Needed: 25,000 right walls a year for a draw-out breaker's 40 kg body, each passing 8 kN of short-circuit push from pole case to lug. In y/z from the case's front and foot, the case has M6 threads at 25/54, 85/54, 22/170, 112/106 and Ø6 spigots at 7/18, 7/182; the wall bears Ø10 roller axles at -40/54, 120/54, a Ø8 racking pin at 52.2/21.3, the lug's nose at 9.7/-7.1, a shutter ramp at 84/192, the main shaft's Ø22 bush at -32/137, Ø6 studs at -56.5/263.8 (spring) and -6.5/186 (buffer), motor screws M5 at -62/32, -62/92, -82/56, an earth screw M4 at -34/20, and the fascia by M4 at -83/82 and a frontal M5 at -86/272, 5 inside the case's flank. Lifted out by hooks above lids 300 high, the body stands on its walls, though a bar hangs 18 below the case.

One flat plate can hold all these parts in line, so the wall is blanked from 3 mm mild steel in a die. Shared evenly, the 8 kN put 2 kN on each case screw, or 2,000 / (6 x 3) = 111 MPa on the hole's edge, under half the yield. Plate of 5 mm would add about 1 kg.

Two feet reach 21 below the case, 3 lower than the hanging bar, so the body can be set down without harming it. Between them the edge rises, but for a tongue that backs the welded lug. On top, an ear has a 22 x 14 slot for the lifting hooks, which begins just above the lids.

The spigots locate the plate for the shaft's sake. The upper hole is round and the lower is a slot 1 mm longer in height, so that moulding errors can't jam them. Axles and racking pin are riveted into countersinks on the inner face, which stays flush against the case. A tab bent inward at the top front takes the fascia's screw.

The model, in FreeCAD:

```python
"""Body side right.

x runs to the right from the breaker's middle, y back from the fascia's face, z up from the mounting plane.
The case's front, from which the brief measures, is at y = 150, and its foot at z = 68.
"""

import FreeCAD as App
import Part
from FreeCAD import Vector
from math import cos, radians, sin, tan


def span(middle, size):
    return (middle - size / 2, middle + size / 2)


def polar(centre, radius, angle):
    return (centre[0] + radius * cos(radians(angle)), centre[1] + radius * sin(radians(angle)))


PLATE = 3
WALL = 3
CLEAR = {3: 3.4, 4: 4.5, 5: 5.5, 6: 6.6, 8: 9, 10: 11}
RIVET_SINK = 1.2
COILS = {
    "Opening spring": (2.2, 14.5, 98),
}


def hook_span(spring, *necks):
    """How far apart the pins stand, with necks of those diameters, on which that spring is hooked."""
    wire_d, _, fitted = COILS[spring]
    return fitted + wire_d + sum(necks) / 2


RAIL_TOP = 112
ROLLER_D = 20
AXLE_D = 10
ROLLERS = [(y, RAIL_TOP + ROLLER_D / 2) for y in (110, 270)]
RACKING = 46
MODULE = 2
PINION_TEETH = 18
SECTOR_TEETH = 40
PINION_R, SECTOR_R = MODULE * PINION_TEETH / 2, MODULE * SECTOR_TEETH / 2
CROSS_SHAFT = (243, 26)
SECTOR_WAY = 143
SECTOR = polar(CROSS_SHAFT, PINION_R + SECTOR_R, SECTOR_WAY)
FORK_LEAN = 11
FORK_LAST = 55
FORK_RISE = RACKING / (tan(radians(FORK_LEAN)) + tan(radians(FORK_LAST)))
DRIVE_PIN = (SECTOR[0] + FORK_RISE * tan(radians(FORK_LEAN)), SECTOR[1] + FORK_RISE)
CLAW_R = (43, 56)
LUG_NOSE = 6
LUG = (SECTOR[0] - CLAW_R[0] + LUG_NOSE + 0.05, SECTOR[1])
INTERLOCK_FOOT = 50
CASE_X = 141.5
CASE_FRONT = 150
CASE_REAR = 290
CASE_Z = (68, 352)
BODY_FOOT = INTERLOCK_FOOT - 3  # lifted out, the body stands on its side plates
CASE_SCREWS = [(175, 122), (235, 122), (172, 238), (262, 174)]
SPIGOT_Z = 250
SPIGOT_D = 6
SIDE_SPIGOTS = [(CASE_FRONT + 7, z) for z in (SPIGOT_Z, 86)]
MAIN_SHAFT = (118, 205)
MAIN_ARM = 32
PIN_D = 8
STUD_NECK = 6
SPRING_ARM_WAY = 140
OPENING_HOOK = polar(MAIN_SHAFT, MAIN_ARM, SPRING_ARM_WAY)
OPENING_ANCHOR = polar(OPENING_HOOK, hook_span("Opening spring", STUD_NECK, STUD_NECK), 90)
BUFFER_STUD = (CASE_FRONT - 6.5, 254)
BUFFER_STUD_D = 6
MOTOR_SCREWS = [(88, 100), (88, 160), (68, 124)]
BOND = (116, 88)
NOSE_DEPTH = 55
FASCIA_SCREW, FASCIA_SEAT = (136.5, 340), 64
FASCIA_TAB = (67, 150)
CONTROLLER_BRACKET = [(86, z) for z in (136, 256)]
AXES = {"x": Vector(1, 0, 0), "y": Vector(0, 1, 0), "z": Vector(0, 0, 1)}


def point(axis, at, along):
    return Vector(*{"x": (along, *at), "y": (at[0], along, at[1]), "z": (*at, along)}[axis])


def holes(axis, places, d, start, end):
    """Cylinders of diameter d from start to end, to be cut away."""
    return [Part.makeCylinder(d / 2, end - start, point(axis, at, start), AXES[axis]) for at in places]


def prism(edges, axis, start, end):
    return Part.Face(Part.Wire(edges)).extrude(AXES[axis] * (end - start))


def outline(axis, start, *corners):
    """A polygon of corners (u, v), or (u, v, radius) where they are rounded."""
    points = [point(axis, c[:2], start) for c in corners]
    runs = []
    for i, corner in enumerate(corners):
        p = points[i]
        if corner[2:]:
            radius = corner[2]
            back = (points[i - 1] - p).normalize()
            ahead = (points[(i + 1) % len(points)] - p).normalize()
            half = back.getAngle(ahead) / 2
            reach = radius / tan(half)
            middle = p + (back + ahead).normalize() * (radius / sin(half) - radius)
            runs.append((p + back * reach, middle, p + ahead * reach))
        else:
            runs.append((p,))
    edges = []
    for before, run in zip(runs[-1:] + runs[:-1], runs):
        edges.append(Part.LineSegment(before[-1], run[0]).toShape())
        if len(run) == 3:
            edges.append(Part.Arc(*run).toShape())
    return edges


def slot(axis, start, p, q, width):
    p, q = point(axis, p, start), point(axis, q, start)
    way = (q - p).normalize() * (width / 2)
    flank = AXES[axis].cross(way)
    return [
        Part.Arc(p + flank, p - way, p - flank).toShape(),
        Part.LineSegment(p - flank, q - flank).toShape(),
        Part.Arc(q - flank, q + way, q + flank).toShape(),
        Part.LineSegment(q + flank, p + flank).toShape(),
    ]


def rivet_holes(part, axis, places, d, back, face):
    """Holes for riveted studs that stand on face, countersunk from the back."""
    deep = RIVET_SINK + abs(face - back) - PLATE
    part = part.cut(holes(axis, places, d, back, face))
    return part.cut([Part.makeCone(d / 2 + deep, d / 2, deep, point(axis, at, back), AXES[axis]) for at in places])


BUSHES = {10: (16, 8, 22), 12: (18, 8, 24), 16: (22, 16, 28), 20: (26, 15, 32)}


def make_body_side_right():
    outside, front, (foot, top) = CASE_X + PLATE, NOSE_DEPTH + WALL + 0.5, CASE_Z
    neck, (y, z) = FASCIA_SEAT + 8, SIDE_SPIGOTS[1]
    side = prism(outline(
        "x", CASE_X,
        (front, BODY_FOOT, 3), (front + 28, BODY_FOOT, 3), (front + 38, foot + 2, 5),
        (LUG[0] - 22, foot + 2, 5), (LUG[0] - 12, BODY_FOOT + 2, 3), (LUG[0] + 24, BODY_FOOT + 2, 3), (LUG[0] + 34, foot + 2, 5),
        (CASE_REAR - 38, foot + 2, 5), (CASE_REAR - 28, BODY_FOOT, 3), (CASE_REAR, BODY_FOOT, 3),
        (CASE_REAR, top, 3), (215, top, 5), (205, top + 36, 8), (165, top + 36, 8), (155, top, 5),
        (neck, top), (neck, top - 28, 1.5), (front, top - 28, 3)), "x", CASE_X, outside)
    tab = prism(outline(
        "z", top - 24,
        (FASCIA_SCREW[0] - 9, FASCIA_SEAT), (outside, FASCIA_SEAT, 2.4 + PLATE), (outside, neck),
        (CASE_X, neck), (CASE_X, FASCIA_SEAT + PLATE, 2.4), (FASCIA_SCREW[0] - 9, FASCIA_SEAT + PLATE)), "z", top - 24, top)
    side = side.fuse(tab).removeSplitter()
    cuts = holes("y", [FASCIA_SCREW], 5, FASCIA_SEAT, FASCIA_SEAT + PLATE)
    cuts.append(prism(slot("x", CASE_X, (181, top + 24), (189, top + 24), 14), "x", CASE_X, outside))  # lifting eye, above the chutes' lids
    cuts.append(prism(slot("x", CASE_X, *[(y, at) for at in span(z, 1)], SPIGOT_D + 0.1), "x", CASE_X, outside))
    for places, d in (
        (SIDE_SPIGOTS[:1], SPIGOT_D + 0.1),
        (CASE_SCREWS + MOTOR_SCREWS, CLEAR[6]),
        (CONTROLLER_BRACKET, CLEAR[4]),  # used only in the left wall, which is this one's mirror image
        ([FASCIA_TAB, BOND], 4),
        ([OPENING_ANCHOR], STUD_NECK + 0.1),
        ([BUFFER_STUD], BUFFER_STUD_D),
        ([MAIN_SHAFT], BUSHES[16][0]),
    ):
        cuts += holes("x", places, d, CASE_X, outside)
    side = side.cut(cuts)
    side = rivet_holes(side, "x", ROLLERS, AXLE_D, CASE_X, outside)
    return rivet_holes(side, "x", [DRIVE_PIN], PIN_D, CASE_X, outside)


result = make_body_side_right()
Part.show(result)
```
